When a satellite's two-leaf solar wing opens, the outer leaf must stay shut until the inner leaf has turned well out. A hook on the outer leaf holds a fixed roller until then.

Datum: the wing's root axis, along y, at the hinge's middle; x outwards, z up.

- Roller: 10 mm across, centred at x = -13.9, z = 8, and reaching from y = -38 to -44.
- Mounting face: x = 68, with M4 screws at y = ±12, z = ±20. An M6 adjusting screw passes through at y = 0, z = 0.
- The hook passes the inner leaf in a slot 8 mm wide, centred at y = -40.5, from z = -36 to +32.
- It turns with the wing about the root axis, from +z towards +x, and lets go between 60 and 85 degrees. The outer leaf then swings out about the fold axis, which lies along y at x = 58, z = 443 in the shut wing.
- Pull on the roller: 200 N at most, outwards. It should help the wing to open, not hold it.
- Quantity: three a year.

The roller stands still while the hook turns about the root axis, so the hook needs a curved track. I cut it in an upright blade, and bend the blade's edge into a foot for the screws.

The track's centre lies 2.5 mm off the root axis. Its outer wall therefore runs out at atan(2.5/16) = 9 degrees, and the pull turns the wing open. The blade is cut away below z = -3 on the inner side, where the roller leaves after 73 degrees.

The 3 mm blade runs inside the roller's 6 mm width and has 2.5 mm a side in the leaf's slot. Outside the track about 7 mm of metal is left; 200 N with a lever of some 12 mm gives about 100 MPa.

304 stainless carries that and resists wear from the roller. The profile is laser cut, the foot bent on the brake, and tumbling smooths the track.

The part in FreeCAD (millimetres):

```python
"""Left hook."""

import math
import FreeCAD as App
import Part
from FreeCAD import Vector

CLEAR = {3: 3.4, 4: 4.5, 5: 5.5, 6: 6.6, 8: 9}  # clearance holes
BEND_R = {3: 4, 6: 9}  # inside radius of thick sheet; thinner sheet takes its own thickness


def around(radius, count, first=0):
    return [(radius * math.cos(a), radius * math.sin(a)) for a in (math.radians(first + 360 * k / count) for k in range(count))]


def corners(x, y, middle=(0, 0)):
    return [(middle[0] + i * x, middle[1] + j * y) for i in (-1, 1) for j in (-1, 1)]


LEAF_GAP = 20
FOLD_R = 450
ROOT_R = 392
PAD_HOLES = corners(12, 20)
HOOK_T = 3
HOOK_R = 28
HOOK_Y = 42
HOOK_HEEL = 17
HOOK_TIP = -3
KEEPER_R, KEEPER_ANGLE, HOOK_RAMP = 16, 150, 2.5  # the keeper is the fixed roller; the track runs out at 9 degrees, so that the pull on it helps the wing to open
KEEPER_D = 10


def setback(thick):
    """From a square bend's outer corner to its flat: the sheet and its inside radius."""
    return thick + BEND_R.get(thick, thick)


def make_blade(length, outer, inner):
    """The flat of the hook, with the keeper's track open at the tip."""
    cx, cz = around(HOOK_RAMP, 1, KEEPER_ANGLE + 90)[0]
    start = KEEPER_ANGLE - 14

    def point(x, z):
        return Vector(x, HOOK_Y, z)

    def track(radius, angle):
        x, z = around(radius, 1, angle)[0]
        return point(cx + x, cz + z)

    def track_mouth(radius):
        return point(cx - math.sqrt(radius ** 2 - (HOOK_TIP - cz) ** 2), HOOK_TIP)

    top = point(0, HOOK_R)
    tip = point(-math.sqrt(HOOK_R ** 2 - HOOK_TIP ** 2), HOOK_TIP)
    x, z = around((outer - inner) / 2, 1, start - 90)[0]
    track_end = track((outer + inner) / 2, start) + Vector(x, 0, z)
    inner_mouth = track_mouth(inner)
    outer_mouth = track_mouth(outer)

    edges = [
        Part.Arc(top, point(-HOOK_R, 0), tip).toShape(),
        Part.LineSegment(tip, outer_mouth).toShape(),
        Part.Arc(outer_mouth, track(outer, start + 20), track(outer, start)).toShape(),
        Part.Arc(track(outer, start), track_end, track(inner, start)).toShape(),
        Part.Arc(track(inner, start), track(inner, start + 20), inner_mouth).toShape(),
    ]
    # the keeper leaves here
    rest = [inner_mouth, point(0, HOOK_TIP), point(0, -HOOK_R), point(length, -HOOK_R), point(length, HOOK_R), top]
    edges += Part.makePolygon(rest).Edges
    return Part.Face(Part.Wire(edges)).extrude(Vector(0, -HOOK_T, 0))


def make_foot(reach, bend):
    """The bend and the foot, drawn across the sheet."""
    x, y, radius = reach - bend, HOOK_Y - bend, bend - HOOK_T
    c = math.sqrt(0.5)

    def point(px, py):
        return Vector(px, py, -HOOK_R)

    edges = [Part.Arc(point(x, HOOK_Y), point(x + bend * c, y + bend * c), point(reach, y)).toShape()]
    edges += Part.makePolygon([
        point(reach, y),
        point(reach, -HOOK_HEEL),
        point(reach - HOOK_T, -HOOK_HEEL),
        point(reach - HOOK_T, y),
    ]).Edges
    edges.append(Part.Arc(point(reach - HOOK_T, y), point(x + radius * c, y + radius * c), point(x, HOOK_Y - HOOK_T)).toShape())
    edges.append(Part.LineSegment(point(x, HOOK_Y - HOOK_T), point(x, HOOK_Y)).toShape())
    return Part.Face(Part.Wire(edges)).extrude(Vector(0, 0, 2 * HOOK_R))


def make_right_hook():
    """The root axis lies along y, and the foot on the outer leaf's cell side."""
    bend, reach = setback(HOOK_T), FOLD_R + LEAF_GAP / 2 - ROOT_R
    outer = math.hypot(KEEPER_R, HOOK_RAMP) + KEEPER_D / 2
    inner = outer - KEEPER_D - HOOK_RAMP - 1.5
    hook = make_blade(reach - bend, outer, inner).fuse(make_foot(reach, bend)).removeSplitter()
    for spots, d in ((PAD_HOLES, CLEAR[4]), ([(0, 0)], CLEAR[6])):
        for y, z in spots:
            hook = hook.cut(Part.makeCylinder(d / 2, HOOK_T + 2, Vector(reach - HOOK_T - 1, y, z), Vector(1, 0, 0)))
    return hook


result = make_right_hook().mirror(Vector(0, 0, 0), Vector(0, 1, 0))
Part.show(result)
```
